A small cable chain follows a lift's carriage inside its cover, and the chain's moving end bracket has to be held upright above the carriage's flat deck. The bracket is 26 mm long with two M3 countersunk holes 8 mm apart, its face stands square to the deck, and its centreline must lie 6.5 mm above the deck; the cover's inner face passes 14.5 mm above the deck along the whole stroke. The chain weighs 85 g and moves at 150 mm/s, so the force is a few newtons at most, and 100 of these holders are needed a year.

With only a few newtons to carry, the job is to offer a square face at the right height. A piece of 12 x 12 mm 6061-T6 bar does that as it comes: sawn to 34 mm and drilled in a jig, with no milling.

At 12 mm high it leaves 2.5 mm under the cover. The bracket's two M3 threads run right through it, 6.5 mm above the deck and 8 mm apart.

Two more M3 screws go down through the post into the deck, 4 mm from each end. They are 26 mm apart, so the bracket's threads fit between them: the nearest centres are 9 mm apart and the holes never meet. Their heads are countersunk and add no height.

The model, in CadQuery:

```python
"""Chain post. The deck is the plane y = 0 and +Y points up from it; the post's length runs along Z from z = 0, and the bracket lies against its -X face."""

import cadquery as cq

M = 3
CLEARANCE = 3.4
SINK_D = 2.25 * M
SEAT_Y = 31
DECK_T = 14
CHAIN_Y = 81.5
FOOTING_SCREWS = (14, 22)
POST, POST_L, POST_SCREW_END = 12, 34, 4
GUIDE_TOP = 30  # size 20
DECK_Y = SEAT_Y + GUIDE_TOP
DECK_TOP = DECK_Y + DECK_T

# Both footing screws are centred on the post's length
CHAIN_END_SCREWS = [(CHAIN_Y - DECK_TOP, z - (sum(FOOTING_SCREWS) - POST_L) / 2) for z in FOOTING_SCREWS]
POST_SCREWS = [(z, 0) for z in (POST_SCREW_END, POST_L - POST_SCREW_END)]

result = (
    cq.Workplane("XY")
    .box(POST, POST, POST_L, centered=(True, False, False))
    # Countersunk post screws, down into the deck
    .copyWorkplane(cq.Workplane("ZX", origin=(0, POST, 0)))
    .pushPoints(POST_SCREWS)
    .cskHole(CLEARANCE, SINK_D, 90)
    # Chain end screws, tapped through
    .copyWorkplane(cq.Workplane("YZ", origin=(POST / 2, 0, 0)))
    .pushPoints(CHAIN_END_SCREWS)
    .hole(M)
)
```
